The hips of a walking toy robot hang in two half shells, split upright through the hip axis. For the rear one, measure from that axis and the centre line. Two 5 mm pins lie on the axis, their 8 mm heads ending 10 mm out; the thighs begin 32.3 mm out. A cross bar with 8 mm round ends, 3.4 mm thick in the middle, sits 17.5 mm behind and 7.5 mm below, with screw holes 14.5 mm out. Two 1.1 mm leads to each foot come down through the waist and pass out just ahead of the bar. A rocker 4 mm thick turns 5.7° each way on an upright 4 mm pin on the split, 16 mm below, and must stop there. Above, the waist's 2 mm floor starts 31.1 mm up, with a hexagonal hole 36.3 mm over corners. The front half's screw posts end 8 mm ahead of the split (29 out, 19 up) and 19 mm ahead (centre, 1 down). A belt trim has 3 mm pegs 12 out and 18 up. A child may pull one leg down with 67 N, 52 mm out. The toy sells 60,000 a year.

Everything here is laid in from the front, so each seat can open toward the split. An ABS moulding then needs no slides.

Taken between the side wall, 31 mm out, and the inner rib at 10.7 mm, the pull loads the wall with 67 × 41.3 / 20.3 = 136 N and the rib with 69 N the other way. Half bores for a 5.2 mm hole run through the 2 mm side wall and two ribs, 10.7 and 22 mm out. Shared by both halves, pressure at the wall would be 136 / (5 × 2) = 14 MPa. But this half can't take its share: at the split, the bar's notch would leave a lip only 0.6 mm thick under the bore. Where the lip is 1.1 mm thick, 1.5 mm behind the split, it would see 41 × 0.75 / (2 × 1.1² / 6) = 76 MPa, and ABS yields near 40 MPa. The lips in walls and outer ribs are therefore cut back 1.5 mm from the split, so that they can't crack. The front half has no such notch and bears the pull alone, at 136 / (2.5 × 2) = 27 MPa.

Roots of ribs have a 0.6 mm radius. With a crest of 1.1 mm and a draft of 0.6°, the outer ribs would grow to 1.7 mm at the root, 85% of the wall, and leave sink marks beside the belt. The rocker's two ribs, 1.6 and 1.7 mm at the root, would leave them below it. A crest of 0.8 mm and a draft of 0.4° bring the roots of all four down to 1.2 mm or less. The bar's screw posts would mark the skin too, if their pilot holes ended where the screws need no more, 3 mm short of the wall. The holes run on to the wall, 9.4 mm deep; that leaves a ring 1.6 mm thick, and a fainter mark.

The bar drops into notches in the walls and outer ribs, and is screwed to two posts. The rocker's slots are cut to the slope of its arms at 5.7°, so their edges are its stops.

Long screw tubes cross the split and cup the front posts by 1.2 mm. Half a hexagonal neck with a flange 1.8 mm thick grips the waist's floor with 0.45 mm play.

The model, in build123d:

```python
"""Pelvis rear. X points to the robot's left, Y up and Z forward; the split is at Z = 0, and the hip axis at Y = 180."""

import math
from bisect import bisect
from functools import cache
from itertools import accumulate
from build123d import *

wall = 2.0
rib_t, rib_draft = 1.1, 0.6  # thickness at the crest, and degrees a side; the inner ribs are about 1.8 thick at the root, behind the belt
slim_rib = 0.8, 0.4  # the same for the outer ribs and the rocker's, whose sink marks no trim would hide
draft = 0.8  # degrees, on posts and cores
line_w, line_depth = 0.9, 0.5  # moulded panel lines
skin_draft, tube_draft = 1.5, 1.3  # degrees, on outer walls and screw tubes
cove = 0.8
root_r = 0.6
play = 0.15
peg_hole_d = 3.1
peg_depth = 4.0
far = 70.0  # beyond any shell
small_length = 6.5
post_d, pilot_d, pilot_depth, clear_d = 5.2, 2.05, 9.0, 2.9
tube_d, well_d, well_floor, spigot = 7.6, 5.4, 1.8, 1.2
small_post_d = 4.4
small_pilot_d = 1.75
stride = 12.0
running = 0.2
waist_floor = 211.1
hip_y, hip_z = 5.5, 180.0
pelvis_rows = ((154.5, -14, 14, 8, 10, 2.6), (157, -24, 24, 18.5, 19.5, 2.8), (163, -31, 31, 26.5, 26.5, 3.2), (172, -32, 32, 32, 31.5, 3.3),
               (184, -32, 32, 33.5, 33, 3.2),
               (190, -32.5, 32.5, 34, 33, 3), (193, -39.5, 39.5, 34, 33, 2.7), (202, -38.3, 38.3, 33, 31.5, 2.7),
               (205.5, -36.5, 36.5, 31.8, 30.5, 2.7),
               (210.9, -35.7, 35.7, 31, 29.5, 2.7))
pelvis_neck_r = 18.0
belt_pegs = {1: ((-20, 199), (20, 199), (0, 185)), -1: ((-12, 198), (12, 198))}
buckle_pegs = ((-4, 204.5), (4, 204.5), (0, 196.5))
pelvis_crease = ((17.8, 185), (12, 161))
pelvis_screws = ((-29, 199, 8), (29, 199, 8), (0, 179, 19))
hip_pin_d = 5.0
hip_head_x = 10.0
hip_tie = 3.7  # front half only: a rib so far above and below each pin takes a pull on the leg from its head to the side wall
rocker_y = 164.0
rocker_reach = 34.5
rocker_t = 4.0
rocker_pin_d = 4.0
rocker_flank = ((0, 8), (rocker_reach - 1, 1.8))
bar_fin = 8.0
bar_t = 3.4
bar_posts = 14.5
bar_seat_x = 22.0
lip_cut = 1.5  # the lips between hip bores and bar notches end so far behind the split, as they would crack there
thigh_x = 50.0
leg_y, thigh_length, link_behind, link_below = 8.0, 61.5, 17.5, 7.5
hip, knee = ((hip_y - leg_y, hip_z - down) for down in (0, thigh_length))
link_top, link_low = ((x + link_behind, y - link_below) for x, y in (hip, knee))


def tan(degrees):
    return math.tan(math.radians(degrees))


def polar(r, degrees, centre=(0, 0)):
    return centre[0] + r * math.cos(math.radians(degrees)), centre[1] + r * math.sin(math.radians(degrees))


def rectangle(width, height, at=(0, 0)):
    return [(at[0] + sx * width / 2, at[1] + sy * height / 2) for sx, sy in ((-1, -1), (1, -1), (1, 1), (-1, 1))]


def hexagon(r, turn=0):
    return [polar(r, turn + 60 * k) for k in range(6)]


def corners(points):
    return zip([points[-1], *points[:-1]], points, [*points[1:], points[0]])


def anticlockwise(points):
    return list(points) if sum(b[0] * c[1] - b[1] * c[0] for _, b, c in corners(points)) > 0 else list(points)[::-1]


def inset(points, by):
    """The outline moved inward by that much; outward if negative."""
    moved = []
    for a, b, c in corners(anticlockwise(points)):
        n, m = (Vector(p[1] - q[1], q[0] - p[0]).normalized() for p, q in ((a, b), (b, c)))
        moved.append(tuple(Vector(b) + (n + m) * (by / (1 + n.dot(m))))[:2])
    return moved


def outline(points, radius=0.0, z=0.0):
    """A face at height z, its corners rounded as far as its sides allow."""
    stops = []
    for a, b, c in corners([Vector(*p, z) for p in anticlockwise(points)]):
        u, v = (a - b).normalized(), (c - b).normalized()
        half = math.radians(u.get_angle(v)) / 2
        cut = min(radius / math.tan(half), 0.45 * (a - b).length, 0.45 * (c - b).length)
        r = cut * math.tan(half)
        stops.append((b + u * cut, b + (u + v).normalized() * (r / math.sin(half) - r), b + v * cut) if cut > 0.15 else (b,))
    edges = []
    for here, after in zip(stops, stops[1:] + stops[:1]):
        edges += [Edge.make_three_point_arc(*here)] if len(here) == 3 else []
        edges.append(Edge.make_line(here[-1], after[0]))
    return Face(Wire(edges))


def prism(points, z0=-far, z1=far, radius=0.0):
    return Solid.extrude(outline(points, radius, z0), (0, 0, z1 - z0))


def block(points, z0, z1, radius=0.0, angle=draft):
    """A prism with draft: it has the outline at z0 and narrows toward z1, or widens if the angle is negative."""
    by = abs(z1 - z0) * tan(angle)
    if radius:
        big, za, zb = (points, z0, z1) if by > 0 else (inset(points, by), z1, z0)
        face = outline(big, radius, za)
        return Solid.extrude_taper(face if zb > za else -face, (0, 0, zb - za), abs(angle))
    low, high = ([Vector(*p, z) for p in ring] for ring, z in ((anticlockwise(points), z0), (inset(points, by), z1)))
    sides = [(low[k - 1], low[k], high[k], high[k - 1]) for k in range(len(low))]
    return Solid(Shell([Face(Wire.make_polygon(ring)) for ring in (low, high, *sides)])).fix()


def rib(a, b, z0, z1, thickness=rib_t, angle=rib_draft):
    """A rib from a to b, with its crest at z0 and its root toward z1."""
    across = Vector(a[1] - b[1], b[0] - a[0]).normalized() * (thickness / 2)
    return block([tuple(Vector(p) + across * s)[:2] for p, s in ((a, 1), (a, -1), (b, -1), (b, 1))], z0, z1, angle=-angle)


def panel_line(a, b, z0, z1):
    """The steel that moulds a line from a to b, its edge at z0."""
    across = Vector(a[1] - b[1], b[0] - a[0]).normalized() * (line_w / 2)
    return block([tuple(Vector(p) + across * s)[:2] for p, s in ((a, 1), (a, -1), (b, -1), (b, 1))], z0, z1, angle=-draft)


def rod(at, d, z0, z1):
    return Solid.make_cylinder(d / 2, abs(z1 - z0), Plane((*at[:2], min(z0, z1))))


def cone(at, d0, d1, z0, z1):
    return Solid.make_cone(d0 / 2, d1 / 2, abs(z1 - z0), Plane((*at[:2], z0), x_dir=(0.8, 0.6, 0), z_dir=(0, 0, z1 - z0)))


def post(at, d, z0, z1, angle=draft):
    """A post or core pin, d across at z0, that grows toward its root at z1."""
    return cone(at, d, d + 2 * abs(z1 - z0) * tan(angle), z0, z1)


def upright(shape):
    """A shape built along Z, laid along Y."""
    return shape.rotate(Axis.X, -90)


def fused(*solids):
    return solids[0].fuse(*solids[1:])


def inside_corners(shape, where=lambda middle: True):
    """The edges in which two of its faces meet in a sharp inside corner, chosen by where their middles lie."""
    normals = {}
    for face in shape.faces():
        for edge in face.edges():
            normals.setdefault(edge, []).append(face.normal_at(edge @ 0.5))
    return ShapeList(edge for edge, n in normals.items() if n[0].cross(n[-1]).dot(edge % 0.5) < -0.5 and where(edge @ 0.5))


def coved(room, y):
    """The room inside a shell, rounded where the wall meets the deck or floor at that height."""
    return room.fillet(cove, [max((e for e in room.edges() if abs((e @ 0.5).Y - y) < 1), key=lambda e: e.length)])


def skin_at(form, at, side):
    """The point and the normal of a form's outer surface over a place on the seam."""
    return max(form.find_intersection_points(Axis((*at[:2], 0), (0, 0, 1))), key=lambda hit: hit[0].Z * side)


def bore(at, d, z0, z1):
    """A cored hole from its mouth at z0, d across half-way down."""
    return post(at, d - abs(z1 - z0) * tan(draft), z1, z0)


def cored(form, places, d, depths, side):
    """The cores that run on from the floors of pilot holes toward a form's skin, so that their posts leave no sink marks."""
    cores = []
    for at, z in zip(places, depths):
        floor = min(side * skin_at(form, polar(d / 2, a, at), side)[0].Z for a in (0, 90, 180, 270)) - wall
        depth = min(floor - z, 7 * d)
        cores += [post(at, d - 2 * depth * tan(rib_draft), side * (z + depth), side * (z - 0.5), rib_draft)] if depth > 1 else []
    return cores


def peg_holes(form, places, side):
    """Holes for the pegs of a trim, which come from outside."""
    return [post(at, peg_hole_d - 6 * tan(draft), (z := skin_at(form, at, side)[0].Z) - side * (peg_depth + 3), z + side * 3) for at in places]


def screw_posts(screws, side):
    """The posts that case screws bite into, on the half at that side."""
    return [post(s, post_d, side * (s[2] or -2), side * far) for s in screws]


def screw_pilots(form, screws, side):
    return [*(bore(s, pilot_d, side * (s[2] - 0.5), side * (s[2] + pilot_depth)) for s in screws),
            *cored(form, screws, pilot_d - 0.2, [s[2] + pilot_depth for s in screws], side)]


def screw_tubes(screws, side):
    """The tubes round the screws' heads, inside the half at that side."""
    return [post(s, tube_d + 0.2 + 2 * s[2] * tan(tube_draft), -side * 2, side * far, tube_draft) for s in screws]


def screw_noses(screws, side):
    """Where those tubes stand past the seam and cup the posts."""
    return [post(s, tube_d, -side * (s[2] + spigot), 0, tube_draft) for s in screws]


def screw_wells(screws, side):
    return [fused(post(s, well_d, side * (well_floor - s[2]), side * far), rod(s, clear_d, side * (well_floor + 1 - s[2]), -side * (s[2] + 1)),
                  rod(s, post_d + 0.25, -side * s[2], -side * (s[2] + spigot + 0.2))) for s in screws]


def small_posts(places, z, side):
    """Posts for small screws, from their tops at z to the wall on that side, and their pilot holes."""
    return [post(at, small_post_d, z, side * far)
            for at in places], [bore(at, small_pilot_d, z - side * 0.5, z + side * small_length) for at in places]


def section(a, b, high, fullness, slope, mid=0.0, lean=0.0):
    """Points on half a superellipse that stands on the chord from a to b; its flanks lean in by slope, for draft."""
    middle, half = ((a[0] + b[0]) / 2, (a[1] + b[1]) / 2), math.dist(a, b) / 2
    narrow, fine = min(slope * abs(high), 0.6 * half), []
    for k in range(201):
        c, rise = math.cos(k * math.pi / 200), math.sin(k * math.pi / 200) ** (2 / fullness) if 0 < k < 200 else 0
        out = (1 - narrow * rise / half) * math.copysign(abs(c) ** (2 / fullness), c)
        fine.append((middle[0] + (b[0] - middle[0]) * out, middle[1] + (b[1] - middle[1]) * out + lean * abs(high) * rise, mid + high * rise))
    run = [0, *accumulate(math.dist(p, q) for p, q in zip(fine, fine[1:]))]
    return [between(fine, run, run[-1] * k / 32) for k in range(33)]


def lofted(sections):
    """The solid under a smooth skin through sections."""
    skin = Face.make_surface_from_array_of_points(sections, tol=0.03, min_deg=3, max_deg=3)
    ends = [min(skin.edges(), key=lambda e: e.distance_to(points[len(points) // 2])) for points in (sections[0], sections[-1])]
    rims = [e for e in skin.edges() if e not in ends]
    chords = [Edge.make_line(e @ 0, e @ 1) for e in ends]
    flat = abs(sections[0][0][2] - sections[-1][0][2]) < 1e-6
    seam = Face(Wire([*rims, *chords])) if flat else Face.make_surface_from_curves(rims[0], rims[1].reversed())
    return Solid(Shell([skin, seam, *(Face(Wire([e, c])) for e, c in zip(ends, chords))])).fix()


def between(rows, run, s):
    k = min(bisect(run, s), len(run) - 1) - 1
    t = (s - run[k]) / (run[k + 1] - run[k])
    return tuple(u + (v - u) * t for u, v in zip(rows[k], rows[k + 1]))


def steps_of(rows):
    return [math.hypot(b[0] - a[0], max(abs(v - u) for u, v in zip(a[1:5], b[1:5]))) for a, b in zip(rows, rows[1:])]


def faired(rows, count):
    """Rows at even steps, on curves that pass through the given ones and never overshoot them."""
    steps = steps_of(rows)
    run = [0, *accumulate(steps)]
    rates = [[(v - u) / h for u, v in zip(a, b)] for a, b, h in zip(rows, rows[1:], steps)]
    slopes = [rates[0], *([2 * p * q / (p + q) if p * q > 0 else 0 for p, q in zip(a, b)] for a, b in zip(rates, rates[1:])), rates[-1]]
    out = []
    for i in range(count):
        s = i * run[-1] / (count - 1)
        k = min(bisect(run, s), len(steps)) - 1
        t, h = (s - run[k]) / steps[k], steps[k]
        out.append(tuple((1 + 2 * t) * (1 - t) ** 2 * a + t * (1 - t) ** 2 * h * p + t * t * (3 - 2 * t) * b + t * t * (t - 1) * h * q
                         for a, b, p, q in zip(rows[k], rows[k + 1], slopes[k], slopes[k + 1])))
    return out


def offset_rows(rows, depth, shut):
    """The rows of the surface that lies so deep under the given ones; an end that is shut moves in, an open one runs past."""
    run = [r[0] for r in rows]
    first, last = run[0] + (depth if shut[0] else 0), run[-1] - (depth if shut[1] else 0)
    ball = [(depth * math.sin(t), depth * math.cos(t)) for t in (math.pi * (k / 24 - 0.5) for k in range(25))]
    least, most = (min, max) if depth > 0 else (max, min)
    out = []
    for k in range(241):
        y = first + (last - first) * (1 - math.cos(math.pi * k / 240)) / 2
        near = [(between(rows, run, min(max(y + dy, run[0]), run[-1])), reach) for dy, reach in ball]
        row = (y, most(r[1] + d for r, d in near), *(least(r[i] - d for r, d in near) for i in (2, 3, 4)), *near[12][0][5:])
        out += [row] if min((row[2] - row[1]) / 2, row[3]) > 1.5 else []
    return [(r[0] + (k == len(out) - 1 and not shut[1]) - (k == 0 and not shut[0]), *r[1:]) for k, r in enumerate(out)]


@cache
def body(rows, side, depth=0.0, shut=(True, True), sections=48):
    """The half on that side of a smooth solid through rows. With depth: the solid that far under its skin, which reaches past the seam."""
    fine = faired([(*r[:3], r[3 if side > 0 else 4], r[3 if side > 0 else 4], r[5], r[6] if len(r) > 6 else 0) for r in rows], 240)
    fine = offset_rows(fine, depth, shut) if depth else fine
    run = [0, *accumulate(steps_of(fine))]
    even = [between(fine, run, run[-1] * k / (sections - 1)) for k in range(sections)]
    even = [even[0], *(tuple((u + 2 * v + w) / 4 for u, v, w in zip(*even[k - 1:k + 2])) for k in range(1, sections - 1)), even[-1]]
    past, skin = 1.0 if depth > 0 else 0.0, []
    for k, (y, x0, x1, high, _, fullness, mid) in enumerate(even):
        a, b = even[max(k - 1, 0)], even[min(k + 1, sections - 1)]
        steep = min(math.hypot(1, max(abs(b[1] - a[1]), abs(b[2] - a[2])) / (b[0] - a[0])), 4)
        share = k / (sections - 1)
        lean = tan(draft + 0.1) * (shut[0] * (1 - share) - shut[1] * share)
        skin.append(section((x0, y), (x1, y), side * (high + past), fullness, tan(skin_draft) * steep, mid - side * past, lean))
    return lofted(skin)


def hex_neck(r, y0, y1, side, depth=0.0):
    """Half a hexagonal neck along Y, with a corner on the seam, so that it can't turn in its saddle."""
    return upright(prism(hexagon(r - depth / math.cos(math.pi / 6)), y0 - 1,
                         y1 + 1)) & block(rectangle(far, y1 - y0, (0, (y0 + y1) / 2)), -side * bool(depth), side * (r + 1))


def across(d, y, z=0.0, x0=-far, x1=far):
    """A rod along X."""
    return Plane.YZ * rod((y, z), d, x0, x1)


pelvis_top = pelvis_rows[-1][0]
waist_deck = waist_floor + wall + 0.25
hip_rib_x, hip_rib_y = hip_head_x + play + rib_t / 2, {1: hip_z - 10, -1: hip_z - 5}


@cache
def pelvis_form(side, depth=0.0):
    shell = coved(body(pelvis_rows, side, depth), pelvis_top - depth) if depth else body(pelvis_rows, side)
    return shell.fuse(hex_neck(pelvis_neck_r, pelvis_top - 4, waist_deck + 1.8 + 2 * depth, side, depth))


def rocker_angle(swing):
    return math.degrees(math.asin((hip_z - rocker_y) * tan(swing) / rocker_reach))


def rocker_stop(side, hand):
    """What lies beyond the flank of the rocker's arm at the end of the stride."""
    flank = [Vector(*p).rotate(Axis.Z, rocker_angle(stride)) for p in rocker_flank]
    edge = [flank[0], flank[0] + (flank[1] - flank[0]) * 2, Vector(far, 20), Vector(0, 20)]
    return upright(prism([(hand * p.X, -side * p.Y) for p in edge], rocker_y - 5, rocker_y + 5))


def pelvis_openings(side):
    """The notches for hip shaft, rocker, link bar and wires, and the rocker's bearings."""
    ways = [block([(s * x, rocker_y + y) for x, y in rectangle(20, rocker_t + 1, (34, 0))], -side * 2,
                  side * 8).cut(rocker_stop(side, s)) for s in (1, -1)]
    if side < 0:
        ways += pair([block(rectangle(20, bar_fin + 0.6, (35, link_top[1])), 2, -link_behind - bar_fin / 2 - 0.3, angle=0.5),
                      block(rectangle(4, rocker_t + 1, (bar_seat_x, rocker_y)), 2, -9),
                      block(rectangle(20, link_below, (30, hip_z - link_below / 2)), 1, -lip_cut, angle=0.5)])
    return [*ways, *pair([across(hip_pin_d + running, hip_z, 0, hip_head_x - 1, far)]),
            Pos(0, rocker_y) * upright(rod((0, 0), rocker_pin_d + running, -rocker_t / 2 - 3, rocker_t / 2 + 3))]


def pair(shapes):
    """Each shape and its mirror image on the robot's other side."""
    return [copy for shape in shapes for copy in (shape, shape.mirror(Plane.YZ))]


side = -1

form = pelvis_form(side)
ribs = [rib((-6, y), (6, y), -side, side * far, *slim_rib) for y in (rocker_y - rocker_t / 2 - 0.7, rocker_y + rocker_t / 2 + 0.7)]
ribs += pair([rib((x, low), (x, hip_z + above), -side, side * far, *slim)
              for x, low, above, *slim in ((hip_rib_x, hip_rib_y[side], 13),
                                           (bar_seat_x, hip_z - 10 if side > 0 else link_top[1] - 8, 9, *slim_rib))])
if side > 0:
    ribs += pair([rib((hip_rib_x, y), (thigh_x, y), -side, side * far) for y in (hip_z - hip_tie, hip_z + hip_tie)])
bar_seat = block(rectangle(6, bar_fin + 0.5, (bar_seat_x, link_top[1])), 2, -link_behind - bar_fin / 2 - 0.1, angle=0.5)
creases = [line.cut(body(pelvis_rows, side, line_depth)) for line in pair([panel_line(*pelvis_crease, 15, 40)])] if side > 0 else []
bar_screws = [(s * bar_posts, link_top[1]) for s in (1, -1)]
posts, pilots = small_posts(bar_screws, -link_behind - bar_t / 2, -1)
pilots += cored(form, bar_screws, small_pilot_d - 0.15, [link_behind + bar_t / 2 + small_length] * len(bar_screws), side)
with BuildPart() as pelvis:
    add(form)
    add(pelvis_form(side, wall).cut(*ribs,
                                    *(screw_posts(pelvis_screws,
                                                  side) if side > 0 else screw_tubes(pelvis_screws, side) + posts)), mode=Mode.SUBTRACT)
    fillet(inside_corners(pelvis.part, lambda p: any(r.distance_to(p) < 0.01 for r in ribs)), root_r)
    add(hex_neck(pelvis_neck_r + 2, waist_deck, waist_deck + 1.8, side).cut(hex_neck(pelvis_neck_r, 0, 300, side, wall / 2)))
    if side > 0:
        add([*screw_pilots(form, pelvis_screws, side), *peg_holes(form, buckle_pegs, side), *creases], mode=Mode.SUBTRACT)
    else:
        add(screw_noses(pelvis_screws, side))
        add([*screw_wells(pelvis_screws, side), *pilots, *pair([bar_seat])], mode=Mode.SUBTRACT)
    add([*pelvis_openings(side), *peg_holes(form, belt_pegs[side], side)], mode=Mode.SUBTRACT)

result = pelvis.part
```
